Door for a capillary oven, 265 × 415 mm, at 20–60 °C. Datum: the oven face's lower left corner; x right, z up, y forward.

- Swing 100° on upright 5 mm pins at x 272, y 18, resting on washers at z 62 and 372.
- Press a foam gasket, 5 wide and 4 thick, to 3 mm (45 N). Outer corners (x, z, radius): (70, 16, 6), (236, 16, 38), (236, 353, 30), (192, 405, 25), (14, 405, 45), (14, 299, 15), (70, 217, 20).
- Hold 20 mm insulation inside.
- Carry an 8 mm latch shaft at (26, 239).
- Hold a switch plunger at (13, 273) down to y 4.
- Enter the capillary slot at x 71–75, z 108–120, to y −12.
- Clear optics at the left edge, z 20–208, y 19; screw at (33, 134) reaches y 26.5.
- Clear the array's header below, x 46–164, y 12.5.
- 400 yearly.

So many features on one large panel favour casting. At 400 a year, polyurethane needs no costly steel tool. The door is a tray with 4 mm walls and one direction of pull; slides core the hinge holes.

**Sealing.** A 5 mm rib follows the gasket's loop and ends 3 mm from the oven's face, which squeezes the 4 mm foam by a quarter. The outer rim stops 2 mm from the face, so it cannot hold the door off the gasket. The rib also frames the insulation.

**Clearance.** The tray's floor lies 30 mm from the oven, 3.5 mm beyond the optics' screw. The left rim is cut away for 192 mm beside the optics, and the lower rim for 124 mm over the header.

**Working points.** A tongue fills the capillary slot. A 7 mm post holds the switch down, and a 16 mm boss guides the latch shaft. Each hinge lug is 14 mm high, bored 5.2 mm for its pin, with a solid block behind it.

The model, in CadQuery:

```python
"""Oven door, in the product's coordinates: the brief's datum lies at (20, 28, 333), and y points backward here."""

import cadquery as cq

SIDE = 4
ARRAY_Y = 40
CELL_Z = 447
TIP_X = 125
OVEN_X = (20, 285)
OVEN_Z = (333, 748)
OVEN_Y = 28
SEAL_LINE = [(90, 349, 6), (256, 349, 38), (256, 686, 30), (212, 738, 25), (34, 738, 45), (34, 632, 15), (90, 550, 20)]
OVEN_HINGE = (292, 10)
OVEN_LUGS = (380, 690)
OVEN_DOOR_Y = (-6, 26)
LATCH = (46, 572)
INTERLOCK = (33, 606)
GASKET = 4
TONGUE_X = (91, 95)


def about(middle, size):
    return middle - size / 2, middle + size / 2


def block(xs, ys, zs):
    """A box between two coordinates on each axis."""
    size = [max(span) - min(span) for span in (xs, ys, zs)]
    return cq.Workplane("XY", origin=(min(xs), min(ys), min(zs))).box(*size, centered=False)


(x0, x1), (z0, z1), (y0, y1), (hx, hy) = OVEN_X, OVEN_Z, OVEN_DOOR_Y, OVEN_HINGE

door = block(OVEN_X, OVEN_DOOR_Y, OVEN_Z).edges("|Y").fillet(4).faces("<Y").edges().fillet(3)
door = door.cut(block((x0 + SIDE, x1 - SIDE), (y0 + SIDE, y1), (z0 + SIDE, z1 - SIDE)))
door = door.cut(block((x0, x0 + SIDE), (y0 + 10, y1), about(CELL_Z, 192)))
door = door.cut(block(about(TIP_X, 124), (12, y1), (z0, z0 + SIDE)))

seal_y = (y0 + SIDE, OVEN_Y + 1 - GASKET)
seal = (
    cq.Workplane("XZ", origin=(0, seal_y[1], 0))
    .polyline([(x, z) for x, z, _ in SEAL_LINE])
    .close()
    .extrude(seal_y[1] - seal_y[0])
)
for x, z, radius in SEAL_LINE:
    seal = seal.edges(cq.selectors.NearestToPointSelector((x, sum(seal_y) / 2, z))).fillet(radius)
door = door.union(seal.faces("|Y").shell(-5))
door = door.union(block(TONGUE_X, (OVEN_Y + 1 - GASKET, ARRAY_Y), about(CELL_Z, 12)))  # shuts the array's slot

latch = cq.Workplane("XZ", origin=(LATCH[0], y0 + 1, LATCH[1])).circle(16 / 2).extrude(-29)
interlock = cq.Workplane("XZ", origin=(INTERLOCK[0], OVEN_Y - 4, INTERLOCK[1])).circle(7 / 2).extrude(28)
door = door.union(latch).union(interlock)  # presses the interlock switch
door = door.cut(cq.Workplane("XZ", origin=(LATCH[0], y0, LATCH[1])).circle(8.3 / 2).extrude(-32))

for z in OVEN_LUGS:
    lug = block((x1 - 1, hx + 6), (hy - 6, hy + 6), (z + 15, z + 29)).edges("|Z and >X").fillet(5.9)
    door = door.union(lug).union(block((x1 - 12, x1 - 1), (y0 + SIDE, y1), (z + 10, z + 34)))
    door = door.cut(cq.Workplane("XY", origin=(hx, hy, z + 14)).circle(5.2 / 2).extrude(15))

result = door
```
